The rear of a microscope scanner, 65 mm long and 32.5 mm high, is open to live 150 V parts and to hinges that move ±0.3 mm, and needs a removable, earthed cover, 300 a year. Taking y in mm from the lens axis toward the cable end and z from the underside, the cover screws to fixed, earthed metal with M2 threads at (y, z) = (−8, 25.5), (21.5, 11.5) and (21.5, 23); moving parts lie 0.3 mm in front of its plane from y = −40 on. It also supports the edge of a thin top sheet whose underside is at z = 32, between y = −25 and 0, where a channel 1.8 mm deep is free for this above z = 29.4, and may add up to 2 mm behind.

A flat plate over the whole 65 × 32.5 mm closes the rear. It is 1.5 mm thick. Its last 32 mm, over the moving end, has no screw and stands only 0.3 mm clear, so a firm push there can touch the moving parts.

The top sheet needs a rest, so a ledge 25 mm long and 2 mm high stands 1.5 mm proud of the inside, with its top at z = 32. It leaves 0.3 mm to the bottom of its channel.

Ledge and plate are one piece of 6061-T6 sheet, milled down round the ledge. That avoids a bonded strip that could come loose over the hinges.

Three countersunk holes keep the M2 heads flush. The plate is left bare, so the screws earth it.

CAD program (build123d, mm):

```python
"""Back cover. x runs rearward from the lens axis; the plane of the scanner's rear is at x = BACK."""

from build123d import *

HEIGHT, RING_R = 32.5, 25
NEAR, FAR = -40, 25  # y of the moving end and of the cable end
BACK = 46.2
COVER_T = 0.5
BODY_TOP = HEIGHT - COVER_T
LEDGE_W, LEDGE_LOW, LEDGE_Y = 1.5, 30, (-RING_R, 0)  # the ledge under the top sheet
COVER_SCREWS = [(-8, 25.5), (21.5, 11.5), (21.5, 23)]  # y, z
BACK_T, SINK_D = 1.5, 4.6
TO_BACK = (0, 90, 0)


def block(xs, ys, zs):
    """A box between two x, two y and two z."""
    size = [b - a for a, b in (xs, ys, zs)]
    return Solid.make_box(*size, Plane((xs[0], ys[0], zs[0])))


with BuildPart() as part:
    add(block((BACK, BACK + BACK_T), (NEAR, FAR), (0, HEIGHT)))
    add(block((BACK - LEDGE_W, BACK), LEDGE_Y, (LEDGE_LOW, BODY_TOP)))
    with Locations(*[Location((BACK + BACK_T, y, z), TO_BACK) for y, z in COVER_SCREWS]):
        CounterSinkHole(2.4 / 2, SINK_D / 2, counter_sink_angle=90)

result = part.part
```
